- Yearly need: 1,500, one on the elbow motor of each robot.
- Datum: the motor's mounting face, distances along its shaft.
- Shaft: 19 mm k6, shoulder at 7 mm, end at 44 mm, with a 6 mm wide parallel key that needs 2.8 mm depth in the hub.
- Mating wheel: 132 teeth, module 1.25, 20°, its face from 27 to 45 mm, axis 100.625 mm away.
- Motor: 8 N m continuous, about 15 N m peak, reversing, up to 5,450 rpm.
- Runs in oil inside a closed housing.
- It must not creep along the shaft, and must come off when the motor is changed.

Centre distance and wheel leave 29 teeth. The pitch diameter is 36.25 mm, so at 15 N m the tooth force is about 830 N, and each pinion tooth meets it 4.5 times as often as a wheel tooth. I use 16MnCr5, hobbed and case-hardened, with ground flanks for 10 m/s.

The teeth run from 24 mm to the shaft's end at 44 mm and cover 17 of the wheel's 18 mm. Behind them a plain 32 mm hub reaches back to the shoulder at 7 mm. It is just smaller than the 33.1 mm root circle, so the hob runs out freely.

The bore goes warm onto the k6 shaft and a key carries the torque. From the keyway's corners to the root circle 3.9 mm of steel remain. An M6 set screw opposite the keyway, in the hub clear of the teeth, stops creep. With that screw out, a puller takes the pinion off.

The part in FreeCAD (millimetres):

```python
"""Elbow pinion."""

import math
import FreeCAD as App
import Part
from FreeCAD import Vector

LEAD_IN = 0.5
KEY = (6, 2.8)  # DIN 6885: width, depth in the hub
SHAFT_SHOULDER = 7

module, teeth, width, thinned = 1.25, 29, 18, 0.05
shaft, reach = 19, 44
set_screw = 6


def polar(radius, angle):
    return radius * math.cos(math.radians(angle)), radius * math.sin(math.radians(angle))


def turned(profile):
    """A body of revolution from corners (diameter, level)."""
    points = [Vector(d / 2, 0, z) for d, z in profile]
    section = Part.Face(Part.makePolygon(points + points[:1]))
    return section.revolve(Vector(0, 0, 0), Vector(0, 0, 1), 360)


def gear_sketch(module, teeth, thinned, level):
    """Involute teeth of 20 degrees, the first on +x."""
    pitch = module * teeth / 2
    base, tip, root = pitch * math.cos(math.radians(20)), pitch + module, pitch - 1.25 * module

    def involute(r):
        a = math.acos(min(1, base / r))
        return math.tan(a) - a

    def half(r):
        return math.degrees((math.pi * module / 2 - thinned) / 2 / pitch + involute(pitch) - involute(r))

    def at(r, hand, tooth):
        return Vector(*polar(r, 360 * tooth / teeth + hand * half(r)), level)

    middle = (base + tip) / 2
    edges = []
    for k in range(teeth):
        edges += [
            Part.LineSegment(at(root, -1, k), at(base, -1, k)).toShape(),
            Part.Arc(at(base, -1, k), at(middle, -1, k), at(tip, -1, k)).toShape(),
            Part.LineSegment(at(tip, -1, k), at(tip, 1, k)).toShape(),
            Part.Arc(at(tip, 1, k), at(middle, 1, k), at(base, 1, k)).toShape(),
            Part.LineSegment(at(base, 1, k), at(root, 1, k)).toShape(),
            Part.LineSegment(at(root, 1, k), at(root, -1, k + 1)).toShape(),
        ]
    return Part.Face(Part.Wire(edges))


def keyway(shaft, start, end):
    """The keyway of a hub, toward +x."""
    width, depth = KEY
    return Part.makeBox(shaft / 2 + depth, width, end - start, Vector(0, -width / 2, start))


def hub_bore(bore, start, end):
    return turned([
        (0, start),
        (bore + 2 * LEAD_IN, start),
        (bore, start + LEAD_IN),
        (bore, end - LEAD_IN),
        (bore + 2 * LEAD_IN, end),
        (0, end),
    ])


def set_screw_cut(hub, level, d):
    """It stands opposite the keyway, and holds the hub along its shaft."""
    return Part.makeCylinder(d / 2, hub, Vector(0, 0, level), Vector(-1, 0, 0))


start, end = SHAFT_SHOULDER, reach
face = end - width - 2
hub = math.floor(module * (teeth - 2.5) - 1)

blank = turned([(0, start), (hub - 1, start), (hub, start + LEAD_IN), (hub, face), (0, face)])
toothed = gear_sketch(module, teeth, thinned, face).extrude(Vector(0, 0, end - face))

result = blank.fuse(toothed).removeSplitter()
result = result.cut(hub_bore(shaft, start, end))
result = result.cut(keyway(shaft, -1, 60))
result = result.cut(set_screw_cut(hub, (start + face) // 2 - 0.5, set_screw))
Part.show(result)
```
